A processor cooler ships with soft thermal paste on its base. This part protects the paste and is pulled off by hand before fitting.

- Datum: the centre of the base frame's outer face, z rising away from the cooler.
- Frame: 78 × 118 mm, 4.5 mm thick, lying below z = 0. The part holds on here.
- Copper plate: 56 × 80 mm, up to z = 1.5. Paste: 44 × 60 mm, up to z = 1.7, never touched.
- At each corner, snap hooks at x = ±18 to ±39, y = ±51, up to z = 1.3, and a wire foot at x = ±22.5, out to y = ±61, up to z = 7.75.
- The packer should see the paste without opening it.
- Used once; 20,000 a year.

A clear sheet shows the paste, and a part used once should be cheap, so this is thermoformed PET with a 0.4 mm wall, cut out round its flat rim by a steel-rule die.

The frame sits in a pocket. On each long side a 20 mm pad presses into the frame's edge by 0.4 mm at its deepest, which holds the cover yet lets a hand pull it off. Pads at the two ends leave 0.4 mm and only centre it. The long sides rise 3 mm higher over their middle 44 mm, where they grip.

The pocket's floor drops 4 mm over the copper plate, so the sheet stands 2.4 mm off the paste. Four deeper blisters clear the hooks and wire feet, the feet by 1.85 mm in height.

Walls lean 3° or more to leave the tool, 7° on the outside, with round corners. Small vertical ribs stiffen the thin sides, and a flat rim runs all round.

The part in CadQuery (millimetres):

```python
"""Base cover."""

from math import radians, tan
import cadquery as cq

BASE_W = 78
BASE_L = 118
COVER_W = 98
COVER_L = 134
COVER_H = 18.5
COVER_T = 0.4
COVER_DRAFT = 7
COVER_R, COVER_RIM = 7, 1.6
COVER_PLAY, COVER_GRIP, GRIP_L = 0.4, 0.4, 20  # a pad in each lobe presses on the frame, and one at each end centres it
COVER_FLOOR, COVER_POCKET_L, COVER_RIB_PITCH, COVER_RIBS = 11.4, 125, 18, (5, 7)
LOBE_H, LOBE_L, LOBE_SLANT = 3, 44, 45  # the higher middle of each long side, which grips the frame
PASTE_ROOM_W, PASTE_ROOM_L, PASTE_ROOM_H = 64, 84, 4
FOOT_ROOM_X, FOOT_ROOM_Y, FOOT_ROOM_Z = (17, 39.6), (43.5, 62.7), 1.5  # blisters over the wires' feet and the hooks
SIDES = (-1, 1)


def block(x0, x1, y0, y1, z0, z1, draft, r):
    """A box that narrows by its draft from z0 toward z1."""
    sections = []
    for z, less in ((z0, 0), (z1, abs(z1 - z0) * tan(radians(draft)))):
        size = abs(x1 - x0) - 2 * less, abs(y1 - y0) - 2 * less
        section = cq.Sketch().rect(*size).vertices().fillet(r - less)
        sections.append(section.moved(cq.Location(((x0 + x1) / 2, (y0 + y1) / 2, z))))
    return cq.Workplane().placeSketch(*sections).loft(ruled=True)


def cover_form(t=0):
    """The shape that the sheet is drawn over, grown by t.

    z = 0 at the rim, 11.5 above the brief's datum, and z rises toward the cooler, against the brief's z.
    """
    x, y, slope, floor = COVER_W / 2 + t, COVER_L / 2 + t, tan(radians(COVER_DRAFT)), COVER_FLOOR - COVER_T + t
    form = block(-x, x, -y, y, 0, COVER_H + LOBE_H + t, COVER_DRAFT, COVER_R + t)

    across, along = ([(k - (count - 1) / 2) * COVER_RIB_PITCH for k in range(count)] for count in COVER_RIBS)
    ribs = [(s * x, v, -s, 0) for s in SIDES for v in along] + [(u, s * y, 0, -s) for s in SIDES for u in across]
    z = COVER_H - 1 + t
    for u, v, du, dv in ribs:
        rib = (
            cq.Workplane(origin=(u, v, 0))
            .polygon(4, 2 + t)
            .workplane(offset=z)
            .center(du * z * slope, dv * z * slope)
            .polygon(4, 2 + t)
            .loft(ruled=True)
        )
        form = form.union(rib)

    foot, rise = LOBE_L / 2 + t * tan(radians(LOBE_SLANT / 2)), 2 * LOBE_H
    for s in SIDES:
        form = form.cut(
            cq.Workplane("YZ", origin=(0, 0, COVER_H + t))
            .polyline([(s * foot, 0), (s * COVER_L, 0), (s * COVER_L, rise), (s * (foot - rise / tan(radians(LOBE_SLANT))), rise)])
            .close()
            .extrude(x + 2, both=True)
        )

    top, flare = floor + 13.4, 13.4 * tan(radians(3))
    u, v, w = BASE_W / 2 + COVER_PLAY + COVER_T - t + flare, COVER_POCKET_L / 2 + COVER_T - t + flare, GRIP_L / 2 + t
    pads = [block(s * (BASE_W / 2 - COVER_GRIP + COVER_T - t), s * BASE_W, -w, w, floor, top, draft=3, r=2 + t) for s in SIDES]
    pads += [block(-w, w, s * (BASE_L / 2 + COVER_PLAY + COVER_T - t), s * BASE_L, floor, top, draft=3, r=2 + t) for s in SIDES]
    pocket = block(-u, u, -v, v, top, floor, draft=3, r=2.5 - t)  # the frame's pocket
    for pad in pads:
        pocket = pocket.cut(pad)
    form = form.cut(pocket)

    u, v = PASTE_ROOM_W / 2 - t, PASTE_ROOM_L / 2 - t
    form = form.cut(block(-u, u, -v, v, floor, floor - PASTE_ROOM_H, draft=12, r=5 - t))

    (x0, x1), (y0, y1) = FOOT_ROOM_X, FOOT_ROOM_Y
    for i in SIDES:
        for j in SIDES:
            form = form.cut(block(i * (x0 + t), i * (x1 - t), j * (y0 + t), j * (y1 - t), floor, FOOT_ROOM_Z + t, draft=6, r=4 - t))
    return form


rim = (
    cq.Workplane()
    .rect(COVER_W + 2 * COVER_RIM, COVER_L + 2 * COVER_RIM)
    .extrude(COVER_T)
    .edges("|Z")
    .fillet(COVER_R + COVER_RIM)
)

result = cover_form(COVER_T).union(rim).cut(cover_form())
```
